Leaves and lumps must not fall into a sprayer's tank while 30 L is poured in within about a minute. The removable strainer for this hangs in a round filler mouth, 132 mm across, and rests on its flat rim.

Around the rim, the cap's gasket seals from a diameter of 148 mm outward, and a ring in the cap fills 145 to 148.6 mm. The shut cap's roof is 3 mm above the rim, but a breather at its centre reaches 3 mm below the rim. There are at least 55 mm of free depth under the rim. A finer strainer follows downstream, so stopping pieces over 2 mm is enough. It is lifted out and rinsed by hand, and sees pesticide. 2,000 a year.

Pouring 30 L in a minute means 0.5 L/s. The basket's floor has 42 slots of 1.5 × 20 mm, or 1,260 mm² in all, so the liquid passes at 0.4 m/s. With the jets narrowing to about 0.6 of the slots, it backs up some 22 mm, within the basket's depth, provided that the tank's air can leave by another way. The slots are narrower than the 2 mm pieces to be stopped.

The mouth is the tank's only opening, and the liquid covers every slot. A flange that lies flat on the rim shuts the mouth's edge as well: if the air then takes half of the slots, the liquid backs up four times as far, some 90 mm, and spills over the 42 mm deep basket. So the flange stands on six pads, 1 mm high and 5 mm wide. Between them they leave about 390 mm², through which the air escapes at 1.3 m/s, and which is too low for a 2 mm piece to slip in. The flange's top lies 2.5 mm above the rim, 0.5 mm under the cap's roof.

Polypropylene resists the chemicals and moulds the slots directly, so no gauze has to be fixed in.

The floor lies 42 mm below the mouth's rim, well clear of the breather. The sides narrow from 130.4 mm at the top to 114.4 mm at the floor. This taper frees the basket from the mould and lets it drop easily into the mouth. A flange, 140 mm across and 1.5 mm thick, carries it. It stays inside the cap's ring and under its roof, so it never holds the gasket off its seat.

A gloved hand finds no hold on the flange, which lies over a wider rim, or on the smooth sides. So an upright web stands across the middle of the floor to pinch, 40 mm long and 30 mm high, set midway between two slots. It is 1.5 mm thick at its foot and narrows to 1 mm at its top, to leave the mould. The web's top stays 7.5 mm clear of the breather.

The part in build123d (millimetres):

```python
"""Fill screen. A basket that hangs in the filler, whose rim is at z = 760 (NECK_TOP)"""

from build123d import *

NECK_TOP = 760
MOUTH_D = 132
CUT = Mode.SUBTRACT


def outline(corners, plane=Plane.XY):
    """A sketch through corners (u, v) or (u, v, radius)."""
    points = [c[:2] for c in corners]
    clockwise = sum(a[0] * b[1] - b[0] * a[1] for a, b in zip(points, points[1:] + points[:1])) < 0
    with BuildSketch(plane) as sketch:
        Polygon(*(points[::-1] if clockwise else points), align=None)
        for u, v, radius in (c for c in corners if len(c) == 3):
            fillet(sketch.vertices().sort_by_distance((u, v, 0))[0], radius)
    return sketch.sketch


def turned(profile, mode=Mode.ADD):
    """Revolves (radius, z) corners about Z."""
    revolve(outline(profile, Plane.XZ), Axis.Z, mode=mode)


SCREEN_T = 1.5
SCREEN_D = MOUTH_D + 8
SCREEN_FLOOR = NECK_TOP - 42
PAD_H, PAD_W = 1, 5  # six pads hold the flange off the rim: the tank's air escapes between them
GRIP_L, GRIP_H = 40, 30  # a web on the floor, by which the basket is lifted out

r, seat, low = MOUTH_D / 2 - 0.8, NECK_TOP + PAD_H, SCREEN_FLOOR
top = seat + SCREEN_T
with BuildPart() as screen:
    turned([(0, low), (r - 8, low), (r, seat), (SCREEN_D / 2 - 0.1, seat), (SCREEN_D / 2, top), (r - 1.2, top), (r - 9.2, low + SCREEN_T), (0, low + SCREEN_T)])
    with BuildSketch(Plane.XY.offset(low)):
        for radius, count in ((19, 12), (43, 30)):
            with PolarLocations(radius, count):
                Rectangle(20, 1.5)
    extrude(amount=SCREEN_T, mode=CUT)
    with BuildSketch(Plane.XY.offset(NECK_TOP)):  # pads, from the basket's side outward
        with PolarLocations(r + 2, 6):
            Rectangle(5, PAD_W)
    extrude(amount=PAD_H)
    with BuildSketch(Plane.XY.offset(low + SCREEN_T)):
        Rectangle(GRIP_L, SCREEN_T, rotation=15)  # midway between two slots
    extrude(amount=GRIP_H, taper=0.5)

result = screen.part
```
